The housing of a 1.7 kg lidar scanner hangs by its roof under a drone and stands 3 g landings; x runs across, y back and z up from the turning head's middle. The head's axis rises rearward at 28° through that origin, and its drive, with a 38 mm pilot and four M3 screws on a 47 mm circle, seats square to it 66 mm out; side covers meet the housing at x = ±36, with M2.5 screws at y/z 47/63, 87/-12, 158/-4 and 158/69.5; the roof, z = 79, has M3 hangers at x/y ±29/54 and ±12/126, M2 grille screws at x = 0 and ±32, y = 64 and 106, a 12 mm button at -22/143 and an 8 mm socket at -29/130. A 34 x 6 mm socket panel, screwed at x = ±27, faces forward at y = 42, z = 71, a 12 mm camera looks down at y = 116, and a guide is screwed on behind at y = 166, z = 12 and 48; the computer inside gives off 18 W; 2,000 a year.

Openings lie on six faces, and a cast box would need a slide for most of them. An extrusion running across the scanner has the whole side outline, the slanted front included, and stays open at both ends for drive and computer. A 72 mm length for 2,000 a year is about 150 m of profile from one die.

The skin is 2 mm thick and the front, which holds the drive, 2.5. Only where screws enter does the wall grow: to 4 mm in the roof, to 5 mm at the rear, and to solid ports in four corners for the side covers' threads. In a 3 g landing the four hanger screws share 1.7 x 9.81 x 3 = 50 N.

The drive's seat, the panel's slot and two vents of 25.5 x 34 mm under the grille are milled. The vents let the computer's heat out, and let moisture in.

The part in CadQuery (millimetres):

```python
"""Scanner body."""

import math
import cadquery as cq

UP = (0, 0, 1)
DOWN = (0, 0, -1)
FORE = (0, -1, 0)
AFT = (0, 1, 0)
RIGHT = (1, 0, 0)
SIDES = (1, -1)
PITCH = {2: 0.4, 2.5: 0.45, 3: 0.5, 4: 0.7}  # metric coarse threads
CLEAR = {2: 2.4, 2.5: 2.9, 3: 3.4, 4: 4.5}  # clearance holes
SUNK = 2.24  # head of an ISO 10642 screw, in diameters


def sin(degrees):
    return math.sin(math.radians(degrees))


def cos(degrees):
    return math.cos(math.radians(degrees))


def outline(corners):
    """A closed wire through corners (x, y) or (x, y, radius), anticlockwise."""
    marks = []
    for before, corner, after in zip([corners[-1], *corners], corners, [*corners[1:], corners[0]]):
        here = cq.Vector(*corner[:2])
        a = (here - cq.Vector(*before[:2])).normalized()
        b = (cq.Vector(*after[:2]) - here).normalized()
        if len(corner) > 2 and corner[2]:
            radius = corner[2]
            turn = math.atan2(a.cross(b).z, a.dot(b))
            run = radius * math.tan(abs(turn) / 2)
            middle = here + (b - a).normalized() * (radius * (1 / math.cos(turn / 2) - 1))
            marks.append((here - a * run, middle, here + b * run))
        else:
            marks.append((here,))
    edges = []
    for mark, following in zip(marks, [*marks[1:], marks[0]]):
        if len(mark) == 3:
            edges.append(cq.Edge.makeThreePointArc(*mark))
        edges.append(cq.Edge.makeLine(mark[-1], following[0]))
    return cq.Wire.assembleEdges(edges)


def oblong(x0, x1, y0, y1, radius=0):
    return [(x0, y0, radius), (x1, y0, radius), (x1, y1, radius), (x0, y1, radius)]


def pad(plane, wire, z0, z1):
    """An outline extruded from z0 to z1 above a plane."""
    return cq.Workplane(plane).workplane(offset=z0).placeSketch(cq.Sketch().face(wire)).extrude(z1 - z0)


def turned(at, along, profile):
    """A profile of (radius, height) revolved about the line from a point along a direction."""
    upright = cq.Workplane("XZ").polyline(profile).close().revolve(360, (0, 0, 0), (0, 1, 0))
    return upright.val().moved(cq.Plane(origin=at, normal=along).location)


def around(radius, count, start=0):
    return [(radius * cos(start + 360 * k / count), radius * sin(start + 360 * k / count)) for k in range(count)]


def mirrored(spots):
    return [(side * x, *rest) for x, *rest in spots for side in SIDES]


def drilled(at, along, d, depth):
    r = d / 2
    return turned(at, along, [(0, -0.6), (r, -0.6), (r, depth), (0, depth + 0.6 * r)])


def tapped(at, along, m, depth):
    """A tapped hole; the thread stands at its major diameter."""
    r, deep = round(m - PITCH[m], 2) / 2, depth + 3 * PITCH[m]
    return turned(at, along, [(0, -0.6), (m / 2, -0.6), (m / 2, depth), (r, depth), (r, deep), (0, deep + 0.6 * r)])


def sunk(at, along, m, depth):
    r, mouth = CLEAR[m] / 2, round(SUNK * m + 0.05, 2) / 2
    return turned(at, along, [(0, -1), (mouth + 1, -1), (r, mouth - r), (r, depth), (0, depth + 0.6 * r)])


FRONT = "XZ"  # sketches in x and z; heights run forward, along -y
SIDE = "YZ"  # sketches in y and z; heights run along x
BLEND = 1
CAMERA_D = 12
GLUE = 0.1  # play of a bonded seat
DATA_PORT_D = 8
BUTTON_D = 12
HEAD_TILT = 28
HEAD_OUT = 66
HEAD_AXIS = cq.Vector(0, cos(HEAD_TILT), sin(HEAD_TILT))
DRIVE = cq.Plane(origin=HEAD_AXIS * HEAD_OUT, xDir=RIGHT, normal=HEAD_AXIS)  # on the body's slanted face, z inward
CASE_HALF = 36
CASE_FRONT = 42
CASE_END = 166
CASE_TOP = 79
CASE_UNDER = -17
CASE_WALL = 2.5
CASE_ROOF = 4
SLANT = [(CASE_FRONT, (HEAD_OUT - CASE_FRONT * cos(HEAD_TILT)) / sin(HEAD_TILT)), ((HEAD_OUT - CASE_UNDER * sin(HEAD_TILT)) / cos(HEAD_TILT), CASE_UNDER)]
CASE_OUTLINE = [(*SLANT[0], 6), (*SLANT[1], 8), (152, CASE_UNDER, 8), (CASE_END, -3, 8), (CASE_END, 68, 6), (156, CASE_TOP, 6), (CASE_FRONT, CASE_TOP, 3)]
COVER_SCREWS = [(47, 63), (87, -12), (158, -4), (158, 69.5)]  # y, z
PORT_LOBE = 7
NADIR_Y = 116
BUTTON = (-22, 143)
GRILLE_SCREWS = [(x, y) for x in (-32, 0, 32) for y in (64, 106)]
VENTS = [oblong(*sorted((side * 3.5, side * 29)), 68, 102, 3.5) for side in SIDES]
SOCKET_SLOT, HOUSING_PILOT, HOUSING_SCREWS = oblong(-17, 17, 68, 74, 2.9), 38, around(23.5, 4, 45)
YOKE_FEET = mirrored([(29, 54)])
TOE_SCREWS = mirrored([(12, 126)])
SLIDE_SCREWS, DATA_PORT = (12, 48), (-29, 130)
CASE_SKIN, END_PAD, ROOF_PADS = 2, 5, [(CASE_FRONT + 2, 67), (103, 109), (123, 136)]
SOCKET_Z = (SOCKET_SLOT[0][1] + SOCKET_SLOT[2][1]) / 2
PANEL_SCREWS = mirrored([(27, SOCKET_Z)])


def in_drive(spot):
    return DRIVE.toWorldCoords(spot)


def case_room():
    """The hollow of the scanner's extrusion: a thin skin, a thicker front, pads for the screws and a screw port in four corners"""
    front = outline([(0, CASE_UNDER), SLANT[1], SLANT[0], (CASE_FRONT, 100), (0, 100)])
    room = (
        cq.Sketch()
        .face(outline(CASE_OUTLINE).offset2D(-CASE_SKIN)[0])
        .face(front.offset2D(CASE_WALL)[0], mode="s")
    )
    for y0, y1 in ROOF_PADS:
        room.face(outline([(y0 - 2, CASE_TOP), (y0, CASE_TOP - CASE_ROOF, 1), (y1, CASE_TOP - CASE_ROOF, 1), (y1 + 2, CASE_TOP)]), mode="s")
    for z in SLIDE_SCREWS:
        room.face(outline([(CASE_END, z - 8), (CASE_END, z + 8), (CASE_END - END_PAD, z + 3.5, 1), (CASE_END - END_PAD, z - 3.5, 1)]), mode="s")
    room.push(COVER_SCREWS).circle(PORT_LOBE / 2 + 1, mode="s").reset().clean()
    hollow = max(room.faces().vals(), key=lambda face: face.Area()).outerWire()
    for amount in (-BLEND, BLEND):
        hollow = max(hollow.offset2D(amount), key=lambda wire: wire.Length())
    return hollow


CASE_HOLES = [*(tapped((side * CASE_HALF, y, z), (-side, 0, 0), 2.5, 6) for side in SIDES for y, z in COVER_SCREWS),
              *(tapped((*spot, CASE_TOP), DOWN, 2, 5) for spot in GRILLE_SCREWS), *(tapped((*spot, CASE_TOP), DOWN, 3, 5) for spot in YOKE_FEET + TOE_SCREWS),
              *(sunk(in_drive((*spot, 0)), HEAD_AXIS, 3, 4) for spot in HOUSING_SCREWS), *(tapped((0, CASE_END, z), FORE, 3, 6) for z in SLIDE_SCREWS),
              drilled((0, NADIR_Y, CASE_UNDER), UP, CAMERA_D + GLUE, 4), drilled((*BUTTON, CASE_TOP), DOWN, BUTTON_D, 5), drilled((*DATA_PORT, CASE_TOP), DOWN, DATA_PORT_D, 5),
              *(drilled((x, CASE_FRONT, z), AFT, CLEAR[2.5], CASE_WALL + 0.3) for x, z in PANEL_SCREWS)]

body = pad(SIDE, outline(CASE_OUTLINE), -CASE_HALF, CASE_HALF)
body = body.cut(pad(SIDE, case_room(), -CASE_HALF, CASE_HALF))
body = body.cut(cq.Workplane(DRIVE).circle(HOUSING_PILOT / 2).extrude(CASE_WALL + 0.5))
for vent in VENTS:
    body = body.cut(pad("XY", outline(vent), CASE_TOP - CASE_ROOF - 0.5, CASE_TOP))
body = body.cut(pad(FRONT, outline(SOCKET_SLOT), -CASE_FRONT - CASE_WALL - 0.5, -CASE_FRONT))
for hole in CASE_HOLES:
    body = body.cut(cq.Workplane(obj=hole))

result = body
```
